On each flank of a round delivery robot, front and rear covers meet in an upright seam. One support behind each seam holds them and the top cap; 6,000 a year. Datum: robot axis, x outward, y along the flank, z from the compartment deck's top face.
- Deck: edge at radius 202, 3 mm thick, 3.4 mm holes at x 192, y ±9, for M3 screws from below.
- Covers: inner lands at x 209.5; M3 screws at y ±9, z 25, 69, 113 and 218.
- Cap: inner flat at x 205.2; M3 screws at y ±9, z 298.
- A trim strip's magnets hold on it at y 0, x 209.5, z 47 and 188.
- A door sweeps past inside, at radius 202.5 at z 73, falling to 200 at z 326.
- Load: 15 N sideways at the cap screws.

Magnets call for steel, and the door leaves room only for something thin. I use a strip of 3 mm mild steel, 30 mm wide, laser cut, bent and zinc plated. Its M3 threads are tapped straight into the sheet, six pitches deep.

A foot turns inward onto the deck. The upright's outer face stands at x 209.5 for the cover lands. The cap's flat lies 4.3 mm further in, so the strip joggles inward between z 238 and 275 and ends at z 306. There its inner face is at x 202.2, which still clears the door by 1.7 mm.

Two screw columns at y ±9 serve the covers on either side of the seam, and the plain steel between them takes the magnets. At the foot's pair of holes, 15 N on a 298 mm lever gives 4,500 N mm on 36 mm³, or 124 MPa. That is about half the yield of S235, even if the covers lend no stiffness.

The model, in FreeCAD:

```python
"""Side rail."""

import math

import FreeCAD as App
import Part
from FreeCAD import Vector

SHEET = 3
BASE_Z = 82
BASE_T = 8
BASE_TOP = BASE_Z + BASE_T
PILLAR_L = 132
DECK_Z = BASE_TOP + PILLAR_L
DECK_T = 4
DECK_TOP = DECK_Z + DECK_T
LOWER_POST_L = 308
BIN_DECK_Z = DECK_TOP + LOWER_POST_L
BIN_DECK_TOP = BIN_DECK_Z + SHEET
CAP_RAIL_X = 205.2
CAP_SCREW_Z = 835
RAIL_JOGGLE = (775, 812)
RAIL_TOP = 843
RAIL_X = 209.5
RAIL_W = 30
RAIL_SCREW_Y = 9
RAIL_LOW = (562, 606)
RAIL_HIGH = (650, 755)
RAIL_FOOT_X = 192
RAIL_PATH = [(RAIL_FOOT_X - 9, SHEET / 2), (RAIL_X - SHEET / 2, SHEET / 2),
             *[(x - SHEET / 2, z - BIN_DECK_TOP) for x, z in ((RAIL_X, RAIL_JOGGLE[0]), (CAP_RAIL_X, RAIL_JOGGLE[1]), (CAP_RAIL_X, RAIL_TOP))]]
SIDES = (-1, 1)


def folded(path, thickness, width):
    """A strip of sheet bent along the middle line path, to an inside radius of one thickness."""
    radius = 1.5 * thickness
    points = [Vector(x, -width / 2, z) for x, z in path]
    ways = [(b - a).normalize() for a, b in zip(points, points[1:])]
    normals = [way.cross(Vector(0, 1, 0)) for way in ways]

    def side(offset):
        """One face line of the sheet: its edges, first point and last point."""
        edges = []
        first = last = points[0] + normals[0] * offset
        for i, corner in enumerate(points[1:-1]):
            half = ways[i].getAngle(ways[i + 1]) / 2
            setback = radius * math.tan(half)
            inward = (ways[i + 1] - ways[i]).normalize()
            middle = corner + inward * (radius / math.cos(half) - radius)
            bend_start = corner - ways[i] * setback + normals[i] * offset
            bend_middle = middle + (normals[i] + normals[i + 1]).normalize() * offset
            bend_end = corner + ways[i + 1] * setback + normals[i + 1] * offset
            edges.append(Part.LineSegment(last, bend_start).toShape())
            edges.append(Part.Arc(bend_start, bend_middle, bend_end).toShape())
            last = bend_end
        end = points[-1] + normals[-1] * offset
        edges.append(Part.LineSegment(last, end).toShape())
        return edges, first, end

    left, left_start, left_end = side(thickness / 2)
    right, right_start, right_end = side(-thickness / 2)
    outline = Part.Wire(left
                        + [Part.LineSegment(left_end, right_end).toShape()]
                        + right[::-1]
                        + [Part.LineSegment(right_start, left_start).toShape()])
    return Part.Face(outline).extrude(Vector(0, width, 0))


path = RAIL_PATH
thickness = SHEET
width = RAIL_W
holes = [(3, Vector(0, 0, 1), [Vector(RAIL_FOOT_X, k * RAIL_SCREW_Y, 0) for k in SIDES]),
         (3, Vector(1, 0, 0), [Vector(RAIL_X, k * RAIL_SCREW_Y, z - BIN_DECK_TOP) for k in SIDES for z in RAIL_LOW + RAIL_HIGH]),
         (3, Vector(1, 0, 0), [Vector(CAP_RAIL_X, k * RAIL_SCREW_Y, CAP_SCREW_Z - BIN_DECK_TOP) for k in SIDES])]

strip = folded(path, thickness, width)
for d, way, places in holes:
    for at in places:
        strip = strip.cut(Part.makeCylinder(d / 2, 2 * (thickness + 1), at - way * (thickness + 1), way))

result = strip
Part.show(result)
```
